Beside a drone's camera ball sits the motor that tilts it, with an image tracker behind it. Both need one housing. Datum: distances along the tilt axis, growing away from the ball.

- Motor: 30 mm across, 22 long, mounting face at 11, shaft side towards the ball. Only its first 7 mm stand still. Four M2.5 screws on a 16 mm circle, from behind; centred within 0.05 mm. Its leads leave at the middle of the mounting face.
- The ball's side is at -9 and turns.
- Support arm: a flat foot from -8 to 33, 17.8 mm above the axis. Two M3 screws at 29, ±4.5 off centre, reach 4.8 mm in; two 2 mm dowels at -3 and 29 stick out 2 mm. Leads come down at 21.
- Far end: a cap with a skirt 35.9 across and 8 long, held by two 2.2 mm screws from the sides, halfway along the skirt. It carries the tracker, 22 x 23 x 18, whose 2 W must pass into the housing.
- 12 N and 0.1 N·m. Outdoors; 80 a year.

Everything lies on one axis, so it is turned, from 6061-T6, which also carries the tracker's heat away. The outside is 40 mm across and 70 long, and starts 1 mm from the ball.

A 3 mm bulkhead holds the motor. Just before it, a seat 3.5 mm long and 30.03 wide centres the part that stands still; beyond, the bore opens to 31 mm, so the turning part has 0.5 mm all round.

Behind the bulkhead the bore is only 24 mm. That leaves 5.8 mm of metal under the support's foot, enough thread for the M3 screws. From 35.5 on it widens to 36 mm for tracker and cap. The skirt then has just 0.05 mm of air round it, and the heat crosses easily.

A flat is milled for the foot, with reamed 2.02 mm dowel holes, so the housing comes back to the same place after a repair. A 7 mm hole at 21 lets the leads in.

The model, in CadQuery:

```python
"""Tilt housing. Built about z, the tilt axis; its flat faces +y."""

import cadquery as cq

CLEAR = {2: 2.4, 2.2: 2.6, 2.5: 2.9, 2.9: 3.4, 3: 3.4, 4: 4.5, 5: 5.5}  # clearance holes
SMALL_MOTOR = dict(d=30, h=22, bore=5, base_circle=16, bell_circle=19)
YOKE_FOOT_SCREWS = [(29, -4.5), (29, 4.5)]
YOKE_DOWELS = [(-3, 0), (29, 0)]
YOKE_DOWEL_SLIP = 2.02
BARREL_D, BARREL_FROM, BARREL_TO, BARREL_FLAT, BARREL_FLAT_TO = 40, -8, 62, 17.8, 33.5
BARREL_BORES, BULKHEAD, BARREL_STEP = (31, 8, 24, 36), (11, 14), 35.5
STATOR_SEAT = SMALL_MOTOR["d"] + 0.03
STATOR_SEAT_L = 3.5
BARREL_CABLE_X = 21
BARREL_CABLE_D = 7
BARREL_CAP_SCREW_X = 58
ALONG_X, ALONG_Y = "YZ", "ZX"  # points on them are (y, z) and (z, x)


def half_section(profile):
    """The sketch of a turned piece, from (diameter, z)."""
    return cq.Workplane("XZ").polyline([(d / 2, z) for d, z in profile]).close()


MOTOR_BORE, CENTRE_BORE, NECK_BORE, CHAMBER_BORE = BARREL_BORES
BARREL_OUTSIDE = [(BARREL_D - 1, BARREL_FROM), (BARREL_D, BARREL_FROM + 0.5), (BARREL_D, BARREL_TO)]
BARREL_CHAMBER = [(CHAMBER_BORE + 0.8, BARREL_TO), (CHAMBER_BORE, BARREL_TO - 0.4), (CHAMBER_BORE, BARREL_STEP), (NECK_BORE, BARREL_STEP), (NECK_BORE, BULKHEAD[1]), (CENTRE_BORE, BULKHEAD[1])]
BARREL_MOTOR_ROOM = [(CENTRE_BORE, BULKHEAD[0]), (STATOR_SEAT, BULKHEAD[0]), (STATOR_SEAT, BULKHEAD[0] - STATOR_SEAT_L), (MOTOR_BORE, BULKHEAD[0] - STATOR_SEAT_L - 1),
                     (MOTOR_BORE, BARREL_FROM + 0.5), (MOTOR_BORE + 1, BARREL_FROM)]

flat = (
    cq.Workplane("XY")
    .box(2 * BARREL_D, BARREL_D - BARREL_FLAT, BARREL_FLAT_TO - BARREL_FROM, centered=(True, False, False))
    .translate((0, BARREL_FLAT, BARREL_FROM))
)
motor_screws = (
    cq.Workplane("XY", origin=(0, 0, BULKHEAD[0]))
    .polarArray(SMALL_MOTOR["base_circle"] / 2, 45, 360, 4)
    .circle(CLEAR[2.5] / 2)
    .extrude(BULKHEAD[1] - BULKHEAD[0])
)
cable = cq.Workplane(ALONG_Y).center(BARREL_CABLE_X, 0).circle(BARREL_CABLE_D / 2).extrude(BARREL_D)
foot_screws = cq.Workplane(ALONG_Y).pushPoints(YOKE_FOOT_SCREWS).circle(3 / 2).extrude(BARREL_D)  # M3
dowels = cq.Workplane(ALONG_Y).pushPoints(YOKE_DOWELS).circle(YOKE_DOWEL_SLIP / 2).extrude(BARREL_D)
cap_screws = cq.Workplane(ALONG_X).center(0, BARREL_CAP_SCREW_X).circle(CLEAR[2.2] / 2).extrude(BARREL_D, both=True)

barrel = (
    half_section(BARREL_OUTSIDE + BARREL_CHAMBER + BARREL_MOTOR_ROOM)
    .revolve(360, (0, 0, 0), (0, 1, 0))
    .cut(flat)
    .cut(motor_screws)
    .cut(cable)
    .cut(foot_screws)
    .cut(dowels)
    .cut(cap_screws)
)

result = barrel
```
